Design the support that holds a fixed guard ring round a 56 mm propeller on a small aircraft. The datum is the motor axis at the top of a 2 mm frame plate. The support clamps under the plate with three M1.6 × 6 screws on a 9 mm circle, one pointing outward, which thread into 2 mm motor ears above the plate; a 3.2 mm shaft clip turns inside the plate. Apart from its arm, which runs inward, the plate reaches up to 10.2 mm from the axis. The ring spans radius 30 to 32.5 mm with its underside at height 12 mm, and has four notches, 2.7 mm wide, 0.9 mm high and open inward from radius 31.35 mm, at ±45° and ±105° from outward. The blades come down to 10.3 mm. The ring takes a 5 N sideways push. Make 1,200 a year; the support should be hard to see.

Clear polycarbonate is tough and unobtrusive, and 1,200 a year justify a mould.

The screw length leaves 2 mm for the hub. Four stays run flat under the plate to about 11.6 mm from the axis, then rise at 34° to posts under the ring. They pass 4 mm below the blade tips. No stay points inward: the 150° opening there lets the guard slide on over the arm.

Each stay narrows from 3.4 mm at the hub to about 1.8 mm near the post, which is about 3.4 mm wide where it seats the ring. Tenons of 1.2 × 2.6 × 0.8 mm fit the notches and take the knock.

If one stay carried all 5 N, 15.4 mm above its flat part, the stress there would be 77/1.97 = 39 MPa, against a yield of about 60 MPa. The sides of hub and stays have 1° of draft, and nothing is undercut.

The model, in build123d:

```python
"""Guard spider. A hub under the motor's pad and four stays, which pass under the blades and end in posts for the ring."""

from math import cos, hypot, radians, sin, tan
from build123d import *

LOW = (Align.CENTER, Align.CENTER, Align.MIN)
PLATE = 2
MOTOR_PCD = 9
RELIEF_D = 4                    # room for the shaft's clip
EAR_D = 3.4
SHAFT_TOP = 14
RING_D, RING_W, RING_H = 65, 2.5, 2
RING_Z = SHAFT_TOP - RING_H
STAYS = (45, 105, -105, -45)    # the stays' angles in degrees, from outward
SPIDER_D, SPIDER_T, SPIDER_HOLE, ROOT_R = 9, 2, 1.8, 0.8
STAY_ROOT_W, STAY_TIP_W, STAY_KNEE, STAY_DEPTH, STAY_R = 3.6, 2.2, 12.2, 2.8, 2
POST_W, POST_H = 4, 2
TENON, TENON_PLAY = (1.2, 2.6, 0.8), 0.1                    # across the ring, along it, high
DRAFT = 1


def turned(u, v, angle):
    a = radians(angle)
    return u * cos(a) - v * sin(a), u * sin(a) + v * cos(a)


def rounded_outline(corners):
    """A face from corners (x, y, radius)."""
    with BuildSketch(mode=Mode.PRIVATE) as outline:
        Polygon(*[c[:2] for c in corners], align=None)
        for r in sorted({c[2] for c in corners} - {0}):
            fillet([v for v in outline.vertices() if any(c[2] == r and hypot(v.X - c[0], v.Y - c[1]) < 1e-4 for c in corners)], r)
    return outline.sketch


EARS = [turned(MOTOR_PCD / 2, 0, a) for a in (0, 120, 240)]
SPIDER_Z = -PLATE - SPIDER_T
STAY_SLOPE = (RING_Z - POST_H + PLATE) / (RING_D / 2 - RING_W - STAY_KNEE)
STAY_HEEL = STAY_KNEE + (STAY_DEPTH - SPIDER_T) / STAY_SLOPE
TENON_PLACES = [Rot(0, 0, a) * Pos(RING_D / 2 - RING_W + TENON[0] / 2 + TENON_PLAY, 0, RING_Z) for a in STAYS]


def spider_underside(reach):
    """Reach, height and rounding of a stay's lower edge, out to this reach."""
    return [(0, SPIDER_Z, 0), (STAY_HEEL, SPIDER_Z, STAY_R + SPIDER_T), (reach, SPIDER_Z + (reach - STAY_HEEL) * STAY_SLOPE, 0)]


inside, outside, lean = RING_D / 2 - RING_W, RING_D / 2, POST_H * tan(radians(DRAFT))
edge = [(0, STAY_ROOT_W / 2), (inside - RING_W, STAY_TIP_W / 2), (inside + 0.4, POST_W / 2), (outside + 1, POST_W / 2)]
side = [*spider_underside(outside), (outside - 2 * lean, RING_Z, 0), (inside + lean, RING_Z, 0), (inside, RING_Z - POST_H, 1), (STAY_KNEE, -PLATE, STAY_R), (0, -PLATE, 0)]
with BuildPart() as profile:
    extrude(Plane.XZ * rounded_outline(side), amount=POST_W, both=True)
with BuildPart() as profiles:
    with Locations((0, 0, SPIDER_Z)):
        Cylinder(SPIDER_D, SPIDER_T, align=LOW)
    with Locations(*[Rot(0, 0, a) for a in STAYS]):
        add(profile.part)
with BuildPart() as tenon:
    Box(*TENON, align=LOW)
    chamfer(tenon.edges().group_by(Axis.Z)[-1].sort_by(Axis.X)[1:], 0.3)
with BuildPart() as spider:
    with BuildSketch(Plane.XY.offset(SPIDER_Z)) as plan:
        Circle(SPIDER_D / 2)
        with Locations(*EARS):
            Circle(EAR_D / 2 + 0.1)
        with Locations(*[Rot(0, 0, a) for a in STAYS]):
            Polygon(*[(u, -v) for u, v in edge], *edge[::-1], align=None)
        fillet([v for v in plan.vertices() if hypot(v.X, v.Y) < SPIDER_D], ROOT_R)
    extrude(amount=SHAFT_TOP - SPIDER_Z, taper=DRAFT)
    add(profiles.part, mode=Mode.INTERSECT)
    with Locations(*TENON_PLACES):
        add(tenon.part)
    Hole(RELIEF_D / 2)
    with Locations(*EARS):
        Hole(SPIDER_HOLE / 2)

result = spider.part
```
